Two sealed batteries, each 151 mm long, 65 mm wide, 94 mm high and 2.3 kg, stand side by side lengthwise in a field robot and need a seat that stops them from sliding forward or back. Measured from the seat's middle, it rests on two 20 mm wide cross bars centred 28 mm ahead and behind, and the feet of two hold-down straps are screwed through it into those bars with M5, 76 mm to each side. Allow 3 g in a collision, about 135 N on one end; the space is damp, the batteries must lift straight out, and one seat is needed a year.

The straps hold the batteries down and sideways, so the seat only has to support them and stop them at both ends. A flat plate with two folded lips does that, laser cut from 1.2 mm 5052-H32.

The plate is 168 x 76 mm over the bars, wide enough for the strap screws. An 80 mm wide tongue runs out to each end of the batteries and turns up into a lip 14 mm high. The lips are 153.4 mm apart inside, which leaves 1.2 mm at each end for lifting the batteries out.

If all 135 N push at a lip's top edge, the stress at the foot of the fold, 13.4 mm below, is 135 x 13.4 / (80 x 1.2² / 6) = 94 MPa, well inside what the sheet bears. An 80 mm lip catches 40 mm of each battery. A 100 x 34 mm window between the bars saves weight, since the bars carry the batteries.

The model, in build123d:

```python
"""Battery bed. Lies on the bearers under the straps' feet; its lips stop the batteries at both ends. Origin amid the underside"""

from build123d import *

Y = Vector(0, 1, 0)
Z = Vector(0, 0, 1)
SIDES = (1, -1)  # either way from the middle, along x or y
SHEET = 1.2
CHEEK_T = 3
CLEAR = {3: 3.4, 4: 4.5, 5: 5.5, 6: 6.6}  # ISO 273 medium
BAR = 20
BATTERY_L = 151
BEARER_Y = 28
STRAP_SCREW_X = 76
BED_W, BED_LIP_W, BED_LIP, BED_WINDOW = 168, 80, 14, (100, 34)


def seat(point, way, along=None):
    """A place at point whose z points along way."""
    return Location(Plane(origin=point, z_dir=way, x_dir=along))


def four(x, y):
    return [(a * x, b * y) for a in SIDES for b in SIDES]


def pierce(d, points, way=Z):
    """Holes through a sheet at these points."""
    with Locations(*[seat(p, way) for p in points]):
        Cylinder(d / 2, 2 * CHEEK_T + 1, mode=Mode.SUBTRACT)


def edge(point, out, up):
    """A sheet's edge: x points off the edge, and the sheet lies from z = 0 to its thickness."""
    return Plane(origin=point, x_dir=out, z_dir=up)


def bend_axis(root, thick, angle, radius):
    return Axis(root.from_local_coords((0, 0, thick + radius if angle > 0 else -radius)), root.y_dir * (-1 if angle > 0 else 1))


def leaf_plane(root, thick, angle, radius=None):
    """Where the flat begins again beyond a bend."""
    axis, turn = bend_axis(root, thick, angle, radius or thick), abs(angle)
    return Plane(root.origin.rotate(Axis((0, 0, 0), axis.direction), turn) + axis.position - axis.position.rotate(Axis((0, 0, 0), axis.direction), turn),
                 *(way.rotate(Axis((0, 0, 0), axis.direction), turn) for way in (root.x_dir, root.z_dir)))


def flange(root, width, leaf, angle=90, thick=SHEET, radius=None):
    """A bend on that edge and the leaf beyond it: a length, or the corners of its outline. Gives the leaf's plane."""
    with BuildSketch(Plane(root.origin + root.z_dir * thick / 2, root.y_dir, root.x_dir)) as section:
        Rectangle(width, thick)
    revolve(section.sketch, bend_axis(root, thick, angle, radius or thick), abs(angle))
    plane = leaf_plane(root, thick, angle, radius)
    corners = leaf if isinstance(leaf, list) else [(leaf, -width / 2), (leaf, width / 2)]
    with BuildSketch(plane) as outline:
        Polygon((0, -width / 2), *corners, (0, width / 2), align=None)
    extrude(outline.sketch, thick, dir=plane.z_dir)
    return plane


half = BATTERY_L / 2
with BuildPart() as bed:
    with BuildSketch():
        RectangleRounded(BED_W, 2 * BEARER_Y + BAR, 4)
        Rectangle(BED_LIP_W, 2 * half)
        RectangleRounded(*BED_WINDOW, 6, mode=Mode.SUBTRACT)
    extrude(amount=SHEET)
    for s in SIDES:
        flange(edge((0, s * half, 0), s * Y, Z), BED_LIP_W, BED_LIP - 2 * SHEET)
    pierce(CLEAR[5], four(STRAP_SCREW_X, BEARER_Y))

result = bed.part
```
